A plastic motor cover closes the back of a cast gear housing on a packaging robot, and the joint between them must keep out dust and water jets to IP65. Measured from the motor's axis, both faces offer a seat 14 wide whose outer edge runs 100 to each side, 152 up and 132 down, with corner radii of 26 at the top and 98 and 55 below. Five round pads on the cover, 8 in diameter, hold the faces 1 mm apart at (-93, 110), (93, 110), (-93, -60), (93, -20) and (-20, -125), y being up and the 98 radius on the positive side; 90 seals are needed a year.

A plastic flange on five screws can't press a hard gasket evenly, so the seal has to be soft. I take closed-cell EPDM foam 1.5 thick. The pads stop the cover at 1 mm, which squeezes the foam by a third. They are plastic too, with about 25 mm² round the 5.5 hole of each M5 screw, so the screws get 0.8 N m and no more: that is some 800 N, or 32 MPa on a PC-ABS that yields near 55. The 5.5 N m usual for a steel M5 screw would crush them. The foam, 11 400 mm² at up to 0.09 MPa, pushes back with only about 200 N a screw.

The ring fills the whole 14 of the seat. Its holes are 8.4 wide, so the pads pass through without dragging the foam, and 2.8 of foam remains on each side of them. The seal therefore runs unbroken both inside and outside every screw.

A laser cuts the outline and holes from sheet in one pass. At 90 a year that needs no cutting die. The unequal lower corners also show which way round it goes.

The part in build123d (millimetres):

```python
"""Cover gasket. The origin lies on the motor's axis, with x outboard (the side of the 98 radius) and y down."""

import math
from build123d import *

BASE_LOW = 165
CASE_HALF, CASE_BOTTOM, CASE_RIM, CASE_ROOF = 100, 132, 14, 27
CASE_CORNERS = (55, 98)  # lower corners, inboard and outboard
GASKET_T = 1.5
COVER_PAD_D = 8
COVER_SCREWS = [(-93, -110), (93, -110), (-93, 60), (93, 20), (-20, 125)]
UP = (0, 0, 1)
DOWN = (0, 0, -1)


def outline(corners):
    """A face through corners (x, y) or (x, y, radius)."""
    face = Face(Wire.make_polygon([(*c[:2], 0) for c in corners]))
    for x, y, radius in (c for c in corners if len(c) > 2):
        face = face.fillet_2d(radius, [v for v in face.vertices() if math.hypot(v.X - x, v.Y - y) < 1e-6])
    return face if face.normal_at().Z > 0 else -face


def pegs(diameter, length, points, way=UP, mode=Mode.ADD):
    add([Solid.make_cylinder(diameter / 2, length, Plane(point, z_dir=way)) for point in points], mode=mode)


def holes(diameter, depth, points, way=DOWN):
    pegs(diameter, depth, points, way, Mode.SUBTRACT)


def level(points, z):
    return [(x, y, z) for x, y in points]


def prism(corners, low, high, plane=Plane.XY, mode=Mode.ADD):
    add(Solid.extrude(plane.offset(low) * outline(corners), plane.z_dir * (high - low)), mode=mode)


def case_outline(inset, top):
    """The outline that gear housing, gasket and motor cover share."""
    half, bottom = CASE_HALF - inset, CASE_BOTTOM - inset
    upper = [(x, top) if top == -BASE_LOW else (x, top, max(26 - inset, 6)) for x in (-half, half)]
    return [*upper, (half, bottom, CASE_CORNERS[1] - inset), (-half, bottom, CASE_CORNERS[0] - inset)]


ROOM_TOP = CASE_ROOF - BASE_LOW

with BuildPart() as gasket:
    prism(case_outline(0, ROOM_TOP - CASE_RIM), 0, GASKET_T)
    prism(case_outline(CASE_RIM, ROOM_TOP), 0, GASKET_T, mode=Mode.SUBTRACT)
    holes(COVER_PAD_D + 0.4, GASKET_T, level(COVER_SCREWS, GASKET_T))

result = gasket.part
```
